In the pits, every tooth on a combat robot's two discs must be covered so that nobody gets cut. The discs are 12 mm thick with 2 mm chamfers. From the disc's centre the rim rises gently from a radius of 218 mm to a tooth at 233 mm, then drops steeply to a gullet at 207 mm. There are two teeth on each disc, and the two discs are mirror images. The cover goes on and comes off by hand, without tools, and has to stay put when the robot is carried. It should be cheap enough to lose. Each robot needs four, and we build one robot a year.

Something cheap that grips a 12 mm edge is a slit length of plastic waste pipe: PVC, 43 mm across, 1.6 mm in the wall and sawn 120 mm long.

The slit is 10 to 11 mm wide, so the disc springs each lip open by up to 1 mm and the pipe holds itself on. I estimate 12 to 18 N of grip a lip, to be tried on the disc. A mouth flaring to 14 mm over the first 10 mm guides it on.

The slit ends in an 18 mm hole, which spreads the strain. Beyond it 18 mm of pipe stays closed. That closed ring supplies the spring, and it lies over the gullet, where the rim is low enough to pass beneath.

The tip ends near the pipe's centre, with about 19 mm of space before the wall. Turned over, the same piece fits the mirrored disc.

The model, in CadQuery:

```python
"""Tooth cover. Thin pipe along y, slit on its -x side. The origin is the middle of the pipe, whose axis passes 232 from the disc's centre; the disc lies toward -x. The disc springs the slit open against the pipe's closed end, and each lip grips with an estimated 12 to 18 N."""

import cadquery as cq

PIPE_D = 43
PIPE_WALL = 1.6
PIPE_L = 120
PIPE_SLIT, PIPE_FLARE = (10, 11), (14, 10)  # the slit's width behind its mouth and at its end; width and length of the mouth
PIPE_EYE_D, PIPE_EYE_Y = 18, 33  # the slit ends in a hole, and over the gullet the pipe stays closed

lip = [(PIPE_EYE_Y, PIPE_SLIT[1] / 2), (PIPE_FLARE[1] - PIPE_L / 2, PIPE_SLIT[0] / 2), (-PIPE_L / 2, PIPE_FLARE[0] / 2)]
slit = cq.Workplane("YZ").polyline(lip + [(y, -z) for y, z in lip[::-1]]).close().extrude(-PIPE_D)
eye = cq.Workplane("YZ").center(PIPE_EYE_Y, 0).circle(PIPE_EYE_D / 2).extrude(-PIPE_D)

pipe = (
    cq.Workplane("XZ")
    .circle(PIPE_D / 2)
    .circle(PIPE_D / 2 - PIPE_WALL)
    .extrude(PIPE_L / 2, both=True)
    .cut(slit)
    .cut(eye)
)

result = pipe
```
